- Carries a belt-drive motor in a robot's base and lets the belt be tensioned from above.
- Datum: motor axis at mid-travel; x and y in plan, seen from above. The plate lies on a milled deck; the motor stands on it with its shaft down, through a 20 mm hole in the deck.
- Motor: 46 mm across, pilot 16 x 2 mm, four M3 threads 5.5 deep on 36 mm.
- Deck: M3 threads at (25.7, -18.0), (22.7, 18.0) and (-21.8, -18.0).
- Travel: 1 mm each way along the belt, which runs at -14.7 degrees to x.
- Room: x -29.3 to 32.7, y -24.5 to 23.6, corners of 6.5 mm radius. Keep a 10 mm circle at (-24.3, 17.5) free for checking the belt, and x 25.8 to 31.6, y -5.5 to 9.4 for an earth screw and its tag.
- Motor torque 0.7 N m peak; belt pull about 75 N. Dry, closed room; 200 a year.

The job is a flat plate with three slots, so it is laser-cut from 3 mm S235, tumbled and blackened. Only the pilot hole is reamed, to 16.03 mm, because it sets the motor's axis.

A 46 mm disc backs the whole motor face. Three tapered arms run out to ears of 4.8 mm radius over the deck's threads. The slots are 3.4 mm wide, 5.4 mm long, and lie at -14.7 degrees, so the motor moves along the belt and does not swing aside.

At mid-travel the nearest M3 washer clears the motor by 1.7 mm, so all three screws can be reached with the motor in place.

The motor's own screws come from below. They are countersunk, as the plate must lie flat on the deck. Through 3 mm, an M3 x 8 leaves 5 mm in the motor's 5.5 mm threads.

The part in CadQuery (millimetres):

```python
"""Motor slide."""

import math
import cadquery as cq

CLEARANCE = {2: 2.4, 2.5: 2.9, 3: 3.4, 4: 4.5, 5: 5.5, 6: 6.6, 8: 9}  # ISO 273, medium
SUNK_HEAD = 2.24  # ISO 10642, times the thread
FIT = 0.03  # the pilot's hole is so much wider than the pilot
DOWN = (0, 0, -1)


def polar(r, angle, centre=(0, 0)):
    return centre[0] + r * math.cos(math.radians(angle)), centre[1] + r * math.sin(math.radians(angle))


def belt_legs(wheels):
    """A belt's pitch line, clockwise round wheels (x, y, pitch radius; negative for one on its back).
    For each wheel: the heading and length of the run that leaves it."""
    runs = []
    for (x0, y0, r0), (x1, y1, r1) in zip(wheels, wheels[1:] + wheels[:1]):
        span = math.hypot(x1 - x0, y1 - y0)
        lean = math.asin((r0 - r1) / span)
        runs.append((math.atan2(y1 - y0, x1 - x0) - lean, span * math.cos(lean)))
    return [(heading, length, math.copysign(1, r) * (runs[k - 1][0] - heading) % math.tau) for k, ((heading, length), (_, _, r)) in enumerate(zip(runs, wheels))]


def taut(teeth, wheels, slack, tight):
    """The setting between slack and tight at which an endless GT2 belt of so many teeth fits wheels(setting)."""
    for _ in range(40):
        middle = (slack + tight) / 2
        length = sum(run + abs(wheel[2]) * wrap for (_, run, wrap), wheel in zip(belt_legs(wheels(middle)), wheels(middle)))
        slack, tight = (middle, tight) if length < 2 * teeth else (slack, middle)
    return middle


J1_SERVO = dict(d=46, pcd=36, screws=4, screw=3, pilot=16)
J1_TEETH = (40, 30, 116)
BELT_ANGLE = -14.7


def j1_wheels(span):
    return [(0, 0, J1_TEETH[0] / math.pi), (span, 0, J1_TEETH[1] / math.pi)]


J1_SPAN = taut(J1_TEETH[2], j1_wheels, 60, 100)
J1_MOTOR = polar(J1_SPAN, BELT_ANGLE)
TENSION, SLIDE_T, SLIDE_EAR = 1, 3, 4.8  # the motor's slide moves so far each way; its thickness, and its ears' radius
SLIDE_SCREWS = [(104, -38.5), (101, -2.5), (56.5, -38.5)]  # the deck's threads, measured from the driven pulley's axis


def hull(r1, r2, end):
    """Two circles and their tangents."""
    span = math.hypot(*end)
    lean = math.degrees(math.acos((r1 - r2) / span))
    return (
        cq.Workplane(cq.Plane((0, 0, 0), (*end, 0), (0, 0, 1)))
        .moveTo(*polar(r1, lean))
        .threePointArc((-r1, 0), polar(r1, -lean))
        .lineTo(*polar(r2, -lean, (span, 0)))
        .threePointArc((span + r2, 0), polar(r2, lean, (span, 0)))
        .close()
    )


SLIDE_EARS = [(x - J1_MOTOR[0], y - J1_MOTOR[1]) for x, y in SLIDE_SCREWS]

slide = cq.Workplane("XY").circle(J1_SERVO["d"] / 2).extrude(SLIDE_T)
for ear in SLIDE_EARS:
    slide = slide.union(hull(J1_SERVO["d"] / 4, SLIDE_EAR, ear).extrude(SLIDE_T))

# Slots as long as the motor's slide moves
slide = (
    slide.pushPoints(SLIDE_EARS)
    .slot2D(2 * TENSION + CLEARANCE[3], CLEARANCE[3], BELT_ANGLE)
    .cutThruAll()
)

# The servo's pilot and sunk screws, from the underside
underside = cq.Workplane(cq.Plane((0, 0, 0), (*polar(1, BELT_ANGLE), 0), DOWN))
screw = J1_SERVO["screw"]
result = (
    slide.copyWorkplane(underside)
    .pushPoints([(0, 0)])
    .hole(J1_SERVO["pilot"] + FIT)
    .polarArray(J1_SERVO["pcd"] / 2, 0, 360, J1_SERVO["screws"])
    .cskHole(CLEARANCE[screw], SUNK_HEAD * screw, 90)
)
```
